The foot of a toilet auger is a bare steel tube that would scratch the glaze, and this part keeps it off. The tube is 19.05 mm outside with a 17.25 mm bore; measured back from its open end it has a 113 mm straight leg, then a 65° bend on a 57 mm centreline radius, then a long straight run, of which at least the first 40 mm can also touch the bowl. The covered foot must enter an outlet that passes a 38 mm ball. A 9.5 mm cable turns and slides out of the open end, and its 22 mm head is drawn back against that end but must not go in. The part must stay put when the foot is pushed into the outlet and pulled out, in water. The yearly need is 30,000.

Soft TPE spares the glaze, and extruded sleeving cut to length needs no mould of its own. That asks for one even section: 22 mm outside with a 1.9 mm wall.

The bore is then 18.2 mm, so the 19.05 mm tube stretches it by about 5%. Pushed on warm, it grips the tube, and the bend helps to keep it from sliding. Stretched, it is about 23 mm across, well inside the 38 mm outlet.

It covers the whole leg and bend and 51 mm of the run above. At the open end it stands 4 mm past the steel, to keep the tube's edge off the bowl. The overhang keeps its free bore of 18.2 mm, wide enough for the turning cable and too narrow for the head. In all it is about 233 mm long. It is drawn bent, as fitted, but with its free section; the sleeving is straight until it goes on.

CAD program (CadQuery, mm):

```python
"""Bowl guard. The origin is on the centre line where the long run meets the bend, not at the open end; the run points to +Y."""

import math

import cadquery as cq

BEND_R = 57
BEND_ANGLE = 65
LEG = 113
GUARD_D, GUARD_RUN = 22, 51
GUARD_WALL = 1.9  # leaves a bore that the tube stretches by 5%
OVERHANG = 4  # the guard stands past the steel edge
d = GUARD_D
wall = GUARD_WALL
run = GUARD_RUN
leg = LEG + OVERHANG


def bend_point(angle):
    """Point on the bend's centre line, angle degrees after its start."""
    a = math.radians(angle)
    return BEND_R * (math.cos(a) - 1), -BEND_R * math.sin(a)


path = (
    cq.Workplane("XY")
    .moveTo(0, run)
    .lineTo(0, 0)
    .threePointArc(bend_point(BEND_ANGLE / 2), bend_point(BEND_ANGLE))
    .polarLine(leg, -90 - BEND_ANGLE)
)

result = (
    cq.Workplane("XZ", origin=(0, run, 0))
    .circle(d / 2)
    .circle(d / 2 - wall)
    .sweep(path)
)
```
